Lay out the carrier for a 12 V motor driver, 100 a year, within 85 × 45 mm. It takes two relays, 19 × 15.5 mm, each with pins at (−8.5, 0), (−6.55, ±6) and (5.7, ±6) mm from its centre, the coil's two, at x = −6.55 mm, 0.7 mm thick and the others 1 mm. There are two two-way screw terminals, 10 mm wide with 1 mm pins 5 mm apart, for motor and supply; a 14-way and an 8-way chip socket, 10 mm wide with 0.5 mm pins on 2.54 × 7.62 mm; and two light cells with 0.5 mm legs 3.4 mm apart, which should sit far from each other. A six-way sensor header, 16 mm wide, is soldered to the surface at an edge. Users may fix the board with M2 screws. Dry rooms only.

The relays take the most room, so they go first: side by side, 20.4 mm apart, with 4.9 mm between their cases for small surface parts. The motor terminal sits next to them on one short edge, the supply terminal on a long edge, and the sensor header on the other short edge. The two sockets stand in line between. That fits on 75 × 40 mm.

The light cells take the two corners beside the header, 30.6 mm apart. For that reason the second pair of 2.2 mm mounting holes moves in to x = 64.2 mm; in the corners the screw heads would hit the cells' legs. The pattern is 61.4 × 34.4 mm.

The material is FR4, 1.6 mm thick, drilled from one side. Each of the 40 pin holes is 0.3 mm larger than its pin: 0.8, 1.0 or 1.3 mm. The header needs none.

The part in FreeCAD (millimetres):

```python
"""Board."""

import FreeCAD as App
import Part
from FreeCAD import Vector

CELL_PITCH = 3.4
CELL_PINS = [(-CELL_PITCH / 2, 0), (CELL_PITCH / 2, 0)]
CELL_DRILL = 0.8
BOARD_L, BOARD_W, BOARD_T = 75, 40, 1.6
MID = BOARD_W / 2
MOUNT_D = 2.2  # for M2
MOUNT_SPOTS = [(x, MID + side * 17.2) for x in (2.8, 64.2) for side in (-1, 1)]
RELAY_X, RELAY_Y = 19.7, 10.2
CHIP_X = 54.2
BOARD_CELL_X, BOARD_CELL_Y = 70, 15.3
SPOT = {  # x, y and angle of the large parts
    "K1": (RELAY_X, MID + RELAY_Y, 180),
    "K2": (RELAY_X, MID - RELAY_Y, 180),
    "J1": (4.8, MID, -90),
    "J2": (36.1, 34, 180),
    "J3": (70.4, MID, 90),
    "U1": (CHIP_X, 11.2, 180),
    "U2": (CHIP_X, 31.3, 180),
    "R11": (BOARD_CELL_X, MID - BOARD_CELL_Y, 0),
    "R12": (BOARD_CELL_X, MID + BOARD_CELL_Y, 0),
}
RELAY_PINS = [(-8.5, 0), (-6.55, -6.05), (5.65, -6.05), (5.7, 6), (-6.55, 5.95)]
RELAY_DRILLS = [1.3, 1, 1.3, 1.3, 1]
TERMINAL_PITCH = 5
TERMINAL_PINS = [(-TERMINAL_PITCH / 2, 0), (TERMINAL_PITCH / 2, 0)]
TERMINAL_DRILL = 1.3
DIP_PITCH, DIP_ROWS, DIP_DRILL = 2.54, 7.62, 0.8


def dip_pins(ways):
    """Pin places in the order of their numbers."""
    left = [(-DIP_ROWS / 2, ((ways / 2 - 1) / 2 - k) * DIP_PITCH) for k in range(ways // 2)]
    return left + [(-x, -y) for x, y in left]


def spot(ref):
    x, y, angle = SPOT[ref]
    return App.Placement(Vector(x, y, 0), App.Rotation(Vector(0, 0, 1), angle))


THROUGH_PINS = {  # places and hole sizes of the leaded parts
    **{ref: list(zip(RELAY_PINS, RELAY_DRILLS)) for ref in ("K1", "K2")},
    **{ref: [(pin, TERMINAL_DRILL) for pin in TERMINAL_PINS] for ref in ("J1", "J2")},
    **{ref: [(pin, CELL_DRILL) for pin in CELL_PINS] for ref in ("R11", "R12")},
    **{ref: [(pin, DIP_DRILL) for pin in dip_pins(ways)] for ref, ways in (("U1", 14), ("U2", 8))},
}

board = Part.makeBox(BOARD_L, BOARD_W, BOARD_T)
holes = [Part.makeCylinder(MOUNT_D / 2, BOARD_T + 2, Vector(x, y, -1)) for x, y in MOUNT_SPOTS]
for ref, pins in THROUGH_PINS.items():
    for (x, y), drill in pins:
        place = spot(ref).multVec(Vector(x, y, -1))
        holes.append(Part.makeCylinder(drill / 2, BOARD_T + 2, place))

result = board.cut(holes)
Part.show(result)
```
